This link turns freely about a robot's elbow and passes a levelling force from one rod to another. Take the elbow axis and the arm's middle plane as datum, x forward, z up, y left. A bearing ring, 300 mm across, occupies y = 107 to 132; a retainer, 336 mm across, holds it with 16 M6 screws on a 318 mm circle. A 280 mm reducer turns inside the link, to the ring's right; the heads of its flange's screws reach y = 54. The rods' 40 mm pins lie at x 280, z 250 and at x -400, z 175, with lug faces at y = 148; the rods run at y = 182. Another link sweeps left of y 148 within 180 mm of the axis, and farther out, at the rear, left of y 92 up to z 100. Below the axis its stop block reaches right to y = 50, and passes 249 mm from the axis. The forearm's stop pin, on a 215 mm radius and in a 40 mm buffer that ends at y = 82, must be caught 22° above forward and 106° below it, with 48 kN. The rear rod then carries 53 kN. An 8 mm setting pin passes through link and forearm at x 172, z 108 when the forearm lies level. A conduit clamp sits behind the front pin, 53 mm from its axis and 30° above the way back, at y = 105, on one M8 screw. Make 120 a year.

The crash load rules the shape. The rear rod runs 109 mm left of the link's own middle at y = 73, so 53 kN puts a couple of 5.8 kN m on the rear arm. The rod then lies 26° off the arm's line, so 5.2 kN m bends the arm sideways and 2.6 kN m twists it. A plain 29 mm plate is too shallow for that, so a rib deepens the arm to 69 mm.

Ductile iron gives strength and toughness in one casting, and a sand mould suits 120 a year. The body is a ring of 170 mm radius, which keeps clear of the neighbouring link. Its cast bore passes the reducer with 6 mm to spare. A front arm and a rear arm end in lugs 85 mm long.

The front arm itself catches the stop pin on its way up, and a short lug below the ring catches it on its way down. The bearing seat and both pin bores are cut in one set-up, which keeps the three axes parallel.

The model, in CadQuery:

```python
"""Triangle."""

import cadquery as cq
from math import acos, atan2, cos, hypot, radians, sin, tan

FRONT_PIVOT = (280, 250)        # x and z from the elbow
REAR_PIVOT = (-400, 175)        # x and z from the elbow
DRAFT = 2
STOCK = 4                       # on the machined faces of castings
LEAD_IN = 1
TOOLING = 6.6                   # holes for the fixture's screws in the castings
PILOT_PLAY = 0.03               # added to the diameter of the bearing ring's seat
PITCH = {3: 0.5, 4: 0.7, 5: 0.8, 6: 1, 8: 1.25, 10: 1.5, 12: 1.75, 16: 2, 20: 2.5}
TAP_DRILL = {3: 2.5, 4: 3.3, 5: 4.2, 6: 5, 8: 6.8, 10: 8.5, 12: 10.2, 16: 14, 20: 17.5}
RV320E_BODY, RV320E_AHEAD = 280, 75  # the reducer's body diameter, and its output face ahead of the flange seat
ZERO_D = 8
ELBOW_ZERO = (172, 108)
CASE_SEAT_Y = 20                # the reducer's flange seat
OUTPUT_Y = CASE_SEAT_Y + RV320E_AHEAD
LUG_Y = 148
TRIANGLE_LUG_L = 85
LUG_R = 48
PIN_D = 40
LUG_CORE = PIN_D - 2 * STOCK
RING_BEARING, RING_Y = (240, 300, 25), 107  # crossed rollers RB24025
NIP = 0.4                       # each ring stands so far proud of its seat, and its retainer bears on it alone
TRIANGLE_R, TRIANGLE_Y, TRIANGLE_MID = 170, 58, 73
RETAINER = (336, 282)
RETAINER_BOLT_D, RETAINER_BOLT_COUNT, RETAINER_PCD, RETAINER_TAP_DEPTH = 6, 16, 318, 17
ELBOW_DOG = (218, -119, 24)     # the lug that stops the forearm's way down: distance, angle, radius; the front arm stops its way up
REAR_RIB, REAR_RIB_Y, REAR_RIB_EDGE = [(-80, 128, 38), (REAR_PIVOT[0], 179, 35)], 128, 20  # on the rear arm's left, above the neighbouring link's way
LUG_PAD = (150, 54, 105)        # the conduit clamp's pad behind the front lug: angle, distance, y
TRIANGLE_TOOLING = [(share * FRONT_PIVOT[0], share * FRONT_PIVOT[1]) for share in (0.54, 0.76)] + [(-215, 55), (-290, 105)]


def trace(workplane, turns):
    """A closed wire through turns (start, middle, end); a sharp corner has no middle."""
    first = turns[0][0]
    wire = workplane.moveTo(first.x, first.y)
    for k, (start, middle, end) in enumerate(turns):
        if k:
            wire = wire.lineTo(start.x, start.y)
        if middle is not None:
            wire = wire.threePointArc(middle, end)
    return wire.close()


def outline(workplane, *corners):
    """A closed wire through corners (u, v) or (u, v, radius)."""
    points = [cq.Vector(c[0], c[1], 0) for c in corners]
    turns = []
    for k, (corner, p) in enumerate(zip(corners, points)):
        if len(corner) < 3:
            turns.append((p, None, p))
            continue
        a, b = (points[k - 1] - p).normalized(), (points[(k + 1) % len(points)] - p).normalized()
        half = acos(a.dot(b)) / 2
        turns.append((p + a * (corner[2] / tan(half)), p + (a + b).normalized() * (corner[2] / sin(half) - corner[2]), p + b * (corner[2] / tan(half))))
    return trace(workplane, turns)


def barrel(at, *corners):
    """A solid that is round about an axis along y through at = (x, z), from its half section (radius, y)."""
    return outline(cq.Workplane("XY", origin=(at[0], 0, at[1])), *corners).revolve(360, (0, 0), (0, 1))


def lean(height):
    return abs(height) * tan(radians(DRAFT))


def boss(at, radius, y0, mid, y1, edge=5):
    """A cast boss along y, widest at the parting mid."""
    return barrel(at, (0, y0), (radius - lean(mid - y0), y0, edge), (radius, mid), (radius - lean(y1 - mid), y1, edge), (0, y1))


def hull(y, discs, less=0):
    """The wire at y round discs (x, z, radius), which are listed anticlockwise."""
    ways = [atan2(b[1] - a[1], b[0] - a[0]) - acos((a[2] - b[2]) / hypot(b[0] - a[0], b[1] - a[1])) for a, b in zip(discs, discs[1:] + discs[:1])]
    turns = []
    for k, (u, v, radius) in enumerate(discs):
        middle = ways[k - 1] + (ways[k] - ways[k - 1]) % radians(360) / 2
        turns.append([cq.Vector(u + (radius - less) * cos(way), v + (radius - less) * sin(way), 0) for way in (ways[k - 1], middle, ways[k])])
    return trace(cq.Workplane("XZ", origin=(0, y, 0)), turns).val()


def slab(discs, y0, mid, y1, edge):
    """A cast plate round discs (x, z, radius), with draft both ways from the parting mid and rounded edges."""
    plate = cq.Solid.makeLoft([hull(y, discs, lean(y - mid)) for y in (y0, mid, y1)], True)
    return cq.Workplane(obj=plate).faces("<Y or >Y").edges().fillet(edge)


def blend(part, feature, radius):
    """Adds a feature to a casting and fillets the corners where it meets the rest."""
    old = cq.Compound.makeCompound(part.edges().vals() + feature.edges().vals())
    return (
        part.union(feature)
        .edges()
        .filter(lambda e: old.distance(cq.Vertex.makeVertex(*e.positionAt(0.5).toTuple())) > 0.01)
        .fillet(radius)
    )


def section(plane, y0, mid, y1, v0, v1, corner):
    """A cast section on a plane whose first axis is y: a rounded oblong with draft both ways from mid."""
    a, b = lean(mid - y0), lean(y1 - mid)
    return outline(cq.Workplane(plane), (y0, v0 + a, corner), (mid, v0), (y1, v0 + b, corner), (y1, v1 - b, corner), (mid, v1), (y0, v1 - a, corner)).val()


def left(y, at=(0, 0)):
    """Lays z along +y, at y on the axis through at = (x, z)."""
    return cq.Location((at[0], y, at[1]), (1, 0, 0), -90)


def circle_of(count, pcd):
    """The places of a bolt circle, half a pitch off the x axis."""
    return [polar(pcd / 2, 360 * (k + 0.5) / count) for k in range(count)]


def polar(radius, angle):
    return radius * cos(radians(angle)), radius * sin(radians(angle))


def cut_down(*corners):
    """A tool that is round about z, from its half section (radius, z)."""
    points = [(0, corners[0][1]), *corners]
    if corners[-1][0]:
        points.append((0, corners[-1][1]))
    return cq.Workplane("XZ").polyline(points).close().revolve(360, (0, 0), (0, 1)).val()


def drill_depth(d, depth):
    return depth + round(2 * PITCH[d] + 0.4)


def tapped(d, depth):
    """A blind tapped hole from z = 0 down."""
    core, deep = TAP_DRILL[d] / 2, drill_depth(d, depth)
    return cut_down((d / 2, 0), (d / 2, -depth), (core, -depth), (core, -deep), (0, -deep - core / tan(radians(59))))


def bored(d, depth, above=STOCK + 2):
    """A bore from z = 0 down, with a lead-in at its mouth."""
    return cut_down((d / 2 + LEAD_IN, above), (d / 2 + LEAD_IN, 0), (d / 2, -LEAD_IN), (d / 2, -depth))


def plain(d, depth, above=0):
    """A plain hole or spot face from z = 0 down; above clears what stands over it."""
    return cut_down((d / 2, above), (d / 2, -depth))


def tooling(places):
    """Holes right through a casting along y."""
    return [plain(TOOLING, 800).moved(left(400, at)) for at in places]


def lug_cuts(at, length):
    """Both faces and the bore of a lug that carries a pivot pin."""
    return [
        plain(2 * LUG_R + 10, 0, above=8).moved(left(LUG_Y, at)),
        bored(PIN_D, length + 1).moved(left(LUG_Y, at)),
        plain(2 * LUG_R + 10, 8).moved(left(LUG_Y - length, at)),
    ]


RING_SEAT = (RING_BEARING[1] + PILOT_PLAY, RING_BEARING[2] - NIP)
RING_FACE = RING_Y + RING_SEAT[1]
PAD_AXES = cq.Location((FRONT_PIVOT[0], 0, FRONT_PIVOT[1]), (0, 1, 0), 90 - LUG_PAD[0])  # z points through the clamp's pad
LUG_CLAMP = PAD_AXES * cq.Location((0, LUG_PAD[2], LUG_PAD[1] - lean(LUG_PAD[2] - TRIANGLE_MID)), (1, 0, 0), -DRAFT)


def triangle_body():
    face = RING_FACE + STOCK

    # the rib is blended into the ring by itself
    rib = cq.Workplane(obj=plain(2 * TRIANGLE_R - 5, face).moved(left(face + 20)))
    rib = blend(rib, slab(REAR_RIB, TRIANGLE_Y - 15, TRIANGLE_MID, REAR_RIB_Y, REAR_RIB_EDGE), 12)
    rib = rib.intersect(cq.Workplane(obj=plain(1000, face - TRIANGLE_Y - 3).moved(left(face - 1))))

    body = boss((0, 0), TRIANGLE_R, TRIANGLE_Y, TRIANGLE_MID, face, 4)
    body = blend(body, slab([(0, 0, 128), (*REAR_PIVOT, 30)], TRIANGLE_Y + 1, TRIANGLE_MID, TRIANGLE_Y + 30, 7), 5)
    dog = [(*polar(110, ELBOW_DOG[1]), 55), (*polar(*ELBOW_DOG[:2]), ELBOW_DOG[2])]
    body = blend(body, slab(dog, TRIANGLE_Y + 1, TRIANGLE_MID, TRIANGLE_Y + 30, 5), 5)

    way = cq.Vector(FRONT_PIVOT[0], 0, FRONT_PIVOT[1]).normalized()
    rows = ((135, 60, 124, 78), (200, 62, 128, 52), (280, 64, 134, 37), (hypot(*FRONT_PIVOT), 64, 140, 30))
    arm = cq.Solid.makeLoft([section(cq.Plane(way * x, cq.Vector(0, 1, 0), way), y0, TRIANGLE_MID, y1, -deep, deep, 7) for x, y0, y1, deep in rows])
    body = blend(body, cq.Workplane(obj=arm), 6)

    body = body.union(rib)
    for pivot in (FRONT_PIVOT, REAR_PIVOT):
        body = body.union(boss(pivot, LUG_R, LUG_Y - TRIANGLE_LUG_L - STOCK - 1, TRIANGLE_MID, LUG_Y + STOCK))
    corners = [(x, z, 5) for x, z in ((-25, 20), (25, 20), (25, LUG_PAD[1] - 5), (-25, LUG_PAD[1] - 5))]
    pad = slab(corners, TRIANGLE_MID - 8, TRIANGLE_MID, LUG_PAD[2] + 20, 3)
    return body.union(cq.Workplane(obj=pad.val().moved(PAD_AXES)))


def triangle_rooms():
    """The cores of the ring and of both lugs, with their prints."""
    case, web = RV320E_BODY / 2 + 6, RETAINER[1] / 2
    middle = barrel((0, 0), (0, 20), (case, 20), (case + 1.5, TRIANGLE_MID), (case, OUTPUT_Y - 3, 5), (web, OUTPUT_Y - 2), (web, RING_Y + 2), (web + 4, RING_Y + 4), (web + 4, 140), (web + 2, 180), (0, 180))
    lugs = [boss(at, LUG_CORE / 2 + 1, 25, TRIANGLE_MID, LUG_Y + 35, 2) for at in (FRONT_PIVOT, REAR_PIVOT)]
    return [room.val() for room in (middle, *lugs)]


cuts = triangle_rooms() + tooling(TRIANGLE_TOOLING)
cuts += [tool.moved(left(RING_FACE)) for tool in (plain(2 * TRIANGLE_R + 2, 0, above=8), bored(*RING_SEAT))]
retainer_holes = [tapped(RETAINER_BOLT_D, RETAINER_TAP_DEPTH).moved(left(RING_FACE, at)) for at in circle_of(RETAINER_BOLT_COUNT, RETAINER_PCD)]
cuts.append(cq.Compound.makeCompound(retainer_holes))
cuts += [tapped(8, 16).moved(LUG_CLAMP), plain(ZERO_D, 76).moved(left(135, ELBOW_ZERO))]
for pivot in (FRONT_PIVOT, REAR_PIVOT):
    cuts += lug_cuts(pivot, TRIANGLE_LUG_L)

triangle = triangle_body()
for tool in cuts:
    triangle = triangle.cut(cq.Workplane(obj=tool))

result = triangle
```
